Each pole of a 690 V, 125 A cabinet switch is a 32 mm wide box in two halves. Design the half that carries the rotor. Datum, in mm: pole centre x, mounting face y, mid-height z.
- Its lid meets it at x 3, with 2.9 screws at y 35.5, z ±38. The neighbour's face is at x -19.
- Rotor axis y 32, z 0; journal 22. A double arm, 16 wide, radius 19, snaps from 45° one side of vertical to 45° the other and must stop there. A barrier disc, radius 21.3 and 1.6 thick, turns with it at x 0.
- Four steel arc plates, 1.5 thick, at y 32 ±2.2, lie 15 to 24.2 above and below the axis, out to x -13.9.
- Copper lugs, 19.5 × 3, leave top and bottom at y 23 to 26.
- A 12 wide fuse contact, 3 thick, leaves the front at x -7.5, z 34.25.
- H keys at z ±41; 35 mm hat rail behind.
- Arcs burn inside; gas must leave rearward.
- 120,000 a year.

This half has to stop a fast rotor and stand arcs beside live copper. It is pressed in BMC in a heated mould, because this thermoset does not melt under the arc.

Walls are 2 mm to save weight. Round the bearing the floor is 4.2 mm, since the two stop posts stand on it. The posts are 12.8 mm wide, with 45° flanks that meet the arms flat at both ends of the swing. Their feet flare by 2.3 mm, which widens the root where the blow bends them most.

The thick floor also takes the arc plates, in slots 1.7 mm wide and 2.2 mm deep, with 2 mm of wall left behind. The bearing is 22.4 mm for the 22 mm journal, and the lug openings measure 3.3 mm from rear to front for 3 mm copper.

Behind the lower terminal a lip runs 4 mm past the seam, so there is no straight way through the joint to the rail. Slots 2 mm wide in the rear let the gas out. The T-slots for the keys need slides in the mould. So do the shroud guides on the top and bottom, which stand proud across the mould's pull.

CAD program (CadQuery, mm):

```python
"""Pole shell."""

from math import cos, copysign, hypot, radians, sin, sqrt, tan
import cadquery as cq

PITCH = 35
GAP = 3
HALF, DEPTH, WALL, DRAFT = 47.5, 60, 2, 0.6
FACE = (PITCH - GAP) / 2
SEAM, AXIS_Y = 3, 32
RAIL, FLOOR, HOOK_Y, HOOK_Z, LEDGE_Y, GROOVE = 35.2, 4.5, 3.2, 16, 3.1, 6.5  # DIN foot for the hat rail IEC 60715 TH 35
KEY_Z, KEY_L, KEY_H, KEY_WEB, KEY_HEAD, KEY_DEEP = 41, 10, 5, 1.8, 2, 16
KEY_BARB, WALL_BARB, BARB_Z, BARB_W = 26, 50, 27, 6  # barbs of the keys and bay walls
POLE_SCREWS = [(35.5, 38), (35.5, -38)]
BAR = 3
LUG_Y = 23
LUG_BASE = 19.5
STATION = 7.5
JOURNAL = 22
BARRIER_R = 21.3
ARM_W = 16
ARC_T = 1.5
ARC_R = 15
ARC_BACK = 24.2
ARC_PITCH = 4.4
CLIP_Z = 34.25
PAD_Y = DEPTH + 2 * BAR
FOOT_Y = FLOOR - 5.5
# The back without the groove above the hook, which is cut on its own
BACK = [(0, -HALF), (0, -37), (GROOVE, -35), (GROOVE, -23), (LEDGE_Y, -22.5), (LEDGE_Y, -RAIL / 2), (FLOOR, -RAIL / 2), (FLOOR, RAIL / 2), (HOOK_Y, RAIL / 2),
        (HOOK_Y, HOOK_Z + 0.5), (HOOK_Y - 0.5, HOOK_Z), (0.8, HOOK_Z), (0.8, 28), (0, 28), (0, HALF)]
HOOK_GROOVE = [(-4.9, 20), (GROOVE, 22), (GROOVE, 35), (-4.9, 35)]
ROOM = [(WALL, WALL - HALF), (WALL, -38.5), (GROOVE + WALL, -36.5), (GROOVE + WALL, -21.5), (GROOVE, -19.5), (GROOVE, 19.5), (GROOVE + WALL, 21.5),
        (GROOVE + WALL, 37), (WALL, 37), (WALL, HALF - WALL)]
BOTH = (1, -1)


def at_x(x):
    return cq.Plane.named("YZ", (x, 0, 0))


def at_z(z):
    return cq.Plane.named("XY", (0, 0, z))


def inset(points, d):
    """Moves the sides of a polygon inwards and keeps its corners sharp."""
    before, after = points[-1:] + points[:-1], points[1:] + points[:1]
    if sum(x0 * y1 - x1 * y0 for (x0, y0), (x1, y1) in zip(points, after)) < 0:
        d = -d
    corners = []
    for (ax, ay), (bx, by), (cx, cy) in zip(before, points, after):
        l0, l1 = hypot(bx - ax, by - ay), hypot(cx - bx, cy - by)
        ux, uy, vx, vy = (bx - ax) / l0, (by - ay) / l0, (cx - bx) / l1, (cy - by) / l1
        k = d / (1 + ux * vx + uy * vy)
        corners.append((bx - k * (uy + vy), by + k * (ux + vx)))
    return corners


def pull(plane, points, depth, angle=DRAFT):
    """Extrudes a polygon, narrowing by the mould's draft."""
    end = inset(points, abs(depth) * tan(radians(angle)))
    low = [plane.toWorldCoords((x, y, 0)) for x, y in points]
    high = [plane.toWorldCoords((x, y, depth)) for x, y in end]
    sides = [[low[i - 1], low[i], high[i], high[i - 1]] for i in range(len(low))]
    faces = [cq.Face.makeFromWires(cq.Wire.makePolygon(p, close=True)) for p in (low, high, *sides)]
    return cq.Workplane(obj=cq.Solid.makeSolid(cq.Shell.makeShell(faces)))


def block(plane, x0, x1, y0, y1, depth):
    """A drafted rib, tongue or pocket."""
    return pull(plane, [(x0, y0), (x1, y0), (x1, y1), (x0, y1)], depth)


def peg(x, y, z, d, depth):
    """A drafted boss, peg or cored hole along x."""
    end = d / 2 - abs(depth) * tan(radians(DRAFT))
    return cq.Workplane(obj=cq.Solid.makeCone(d / 2, end, abs(depth), cq.Vector(x, y, z), cq.Vector(copysign(1, depth), 0, 0)))


def key_slots(y, depth):
    """Slots for the H section that ties two modules together, tapered as a wedge."""
    plane = cq.Plane.named("XZ", (-PITCH / 2, y, 0))
    outer, inner, web, head = KEY_L / 2, KEY_L / 2 - KEY_HEAD, KEY_WEB / 2, KEY_H / 2
    section = [(inner, web), (inner, head), (outer, head), (outer, -head), (inner, -head), (inner, -web),
               (-inner, -web), (-inner, -head), (-outer, -head), (-outer, head), (-inner, head), (-inner, web)]
    upper, lower = [pull(plane, [(x, z + s * KEY_Z) for x, z in section], depth) for s in BOTH]
    return upper.union(lower)


RIB_X, RIB_Y = 13.3, (20, 48)
LAP, LIP = 4, [(GROOVE, 19.5), (GROOVE + WALL, 21.5), (GROOVE + WALL, 43.5)]
POST_W, STOP_APEX = 12.8, ARM_W / sqrt(2) - 0.1
BED_T, BED_R, FLARE = 4.2, 27.2, 2.3  # the thick floor under the rotor's stops, and their flared feet

floor, bed = -(FACE - WALL / 2), -(FACE - BED_T)

# Body
part = pull(at_x(SEAM), [*BACK, (DEPTH, HALF), (DEPTH, -HALF)], -FACE - SEAM)
growth = (FACE + 1 + SEAM) * tan(radians(DRAFT))
groove = inset(HOOK_GROOVE, -growth)
groove_sketch = (
    cq.Sketch()
    .polygon([*groove, groove[0]])
    .vertices(cq.selectors.NearestToPointSelector((*groove[1], 0)))
    .fillet(4 + growth)
)
part = part.cut(cq.Workplane(at_x(-FACE - 1)).placeSketch(groove_sketch).extrude(FACE + SEAM + 2, taper=DRAFT))

for y0, y1, z, width in ((KEY_BARB - 0.2, KEY_BARB + 2.5, KEY_Z, KEY_H), (WALL_BARB - 2.5, WALL_BARB + 0.2, BARB_Z, BARB_W)):
    for s in BOTH:
        part = part.cut(block(at_x(-FACE), y0, y1, s * z - width / 2 - 0.3, s * z + width / 2 + 0.3, 0.7))
for z in (CLIP_Z - 5.05, CLIP_Z + 5.05):  # ribs under the fuse contact
    part = part.union(block(at_x(SEAM), DEPTH - 1, PAD_Y - BAR, -z - 1.1, -z + 1.1, -7 - SEAM))
for s in BOTH:
    part = part.union(block(at_z(s * (HALF - 0.5)), -RIB_X - 0.65, -RIB_X + 0.65, *RIB_Y, s * 1.1))  # guides for a terminal shroud
    part = part.cut(block(at_x(-FACE), 21, 31, s * (HALF - 0.9), s * (HALF + 1), 1.8))

# Hollow, with corners that hold the T-slots
corner, rear, front = 36.99, KEY_DEEP + 2, DEPTH - KEY_DEEP - 2
deep_room = [(6.9075, -corner), *ROOM[2:7], (GROOVE + WALL, corner), (rear, corner), (rear, HALF - WALL), (front, HALF - WALL), (front, corner),
             (DEPTH - WALL, corner), (DEPTH - WALL, -corner), (front, -corner), (front, WALL - HALF), (rear, WALL - HALF), (rear, -corner)]
part = part.cut(pull(at_x(SEAM), deep_room, -FACE + WALL - SEAM))
part = part.cut(pull(at_x(SEAM), [*ROOM, (DEPTH - WALL, HALF - WALL), (DEPTH - WALL, WALL - HALF)], -FACE + 5.2 - SEAM))

# Screw bosses and T-slots
for y, z in POLE_SCREWS:
    part = part.union(peg(-FACE + 1, y, z, 7, SEAM + FACE - 1))
    part = part.cut(peg(SEAM, y, z, 2.65, -FACE + 1.8 - SEAM))
part = part.cut(key_slots(FOOT_Y, -KEY_DEEP - 1.5))
part = part.cut(key_slots(DEPTH, KEY_DEEP + 0.5))

# Two wedges stop the rotor's arms in OFF and in ON; the posts behind them close the barrier's rim
for x, flare, end, depth, angle in ((floor, 0, AXIS_Y - FLOOR - 1, SEAM - floor, DRAFT), (bed, FLARE, BED_R - 0.2, FLARE + 0.2, 45)):
    apex, half = STOP_APEX - flare * sqrt(2), POST_W / 2 + flare
    flank = [(apex + 2 + flare / 2, 2 + flare / 2), (apex + half, half), (end, half)]
    wedge = [(r, -w) for r, w in flank] + flank[::-1]
    for s in BOTH:
        part = part.union(pull(at_x(x), [(AXIS_Y + s * r, w) for r, w in wedge], depth, angle))
part = part.cut(peg(SEAM, AXIS_Y, 0, 2 * BARRIER_R + 1, -SEAM - 1.2))
for s in BOTH:
    part = part.cut(peg(0, AXIS_Y + s * 18.5, 0, 5, -(FACE - WALL)))

# The arc plates stand free between slots in the thick floor and in the other half's post
bed_corner = BED_R / cos(radians(22.5))
octagon = [(AXIS_Y + bed_corner * cos(radians(a + 22.5)), bed_corner * sin(radians(a + 22.5))) for a in range(0, 360, 45)]
part = part.union(pull(at_x(floor), octagon, bed - floor))
slot = ARC_T / 2 + 0.1
for s in BOTH:
    for w in (-ARC_PITCH / 2, ARC_PITCH / 2):
        part = part.cut(block(at_x(bed), AXIS_Y + w - slot, AXIS_Y + w + slot, s * (ARC_R - 0.1), s * (ARC_BACK + 0.2), WALL - BED_T))
        part = part.cut(block(at_x(SEAM), AXIS_Y + s * BARRIER_R, AXIS_Y + s * (ARC_BACK + 0.2), w - slot, w + slot, 1.2 - SEAM))

# Behind the lower terminal a lip laps the seam, and runs on as a baffle over the vent
for back, start, depth, angle in ((-1, 5.3, floor - SEAM, -DRAFT), (0.15, 7.2, LAP, DRAFT)):
    line = [(GROOVE, start), *LIP]
    lip = [(y + back, -z) for y, z in line] + [(y + 1.7, 0.6 - z) for y, z in line[::-1]]
    part = part.union(pull(at_x(SEAM), lip, depth, angle))
part = part.cut(key_slots(FOOT_Y, -KEY_DEEP - 1.5))
part = part.cut(peg(-STATION, AXIS_Y, 0, JOURNAL + 3.9, -(FACE - WALL - STATION)))  # the rotor's bearing
part = part.cut(peg(-FACE, AXIS_Y, 0, JOURNAL + 0.4, WALL + 0.1))

# Posts and a pocket that trap the conductors
for s in BOTH:
    for y, station in ((14, s), (51.5, -s)):
        part = part.union(peg(floor, y, s * 25, 5, station * STATION - (BAR / 2 + 0.1) - floor))
part = part.union(block(at_x(floor), LUG_Y - 2.2, LUG_Y + BAR + 2.2, 27, HALF - 1, SEAM - floor))
part = part.cut(block(at_x(SEAM), LUG_Y - 0.17, LUG_Y + BAR + 0.17, 28.8, HALF - WALL + 0.05, -12.2 - SEAM))
for s in BOTH:
    part = part.cut(block(at_x(SEAM), LUG_Y - 0.15, LUG_Y + BAR + 0.15, s * (HALF - 3), s * (HALF + 1), -(LUG_BASE / 2 + 0.15) - SEAM))
    part = part.cut(block(at_x(SEAM), -1, WALL + 1, s * KEY_Z - 1, s * KEY_Z + 1, -LUG_BASE / 2 - SEAM))  # arc vent
    part = part.cut(block(at_x(SEAM), 55.8, 57.6, s * (HALF - 0.7), s * (HALF + 1), -11 - SEAM))  # the shroud's catch

# One fuse contact leaves by a slot, and a tongue closes the other half's slot
part = part.cut(block(at_x(SEAM), DEPTH - WALL - 1, DEPTH + 1, CLIP_Z - 6.17, CLIP_Z + 6.17, -(STATION + BAR / 2 + 0.1) - SEAM))
part = part.union(block(at_x(SEAM), DEPTH - WALL, DEPTH, -CLIP_Z - 6, -CLIP_Z + 6, STATION - BAR / 2 - 0.1 - SEAM))
part = part.cut(block(at_x(SEAM), FLOOR - 1, FLOOR + WALL + 0.1, -4.75, 4.75, -2.8))  # step in the seam

result = part
```
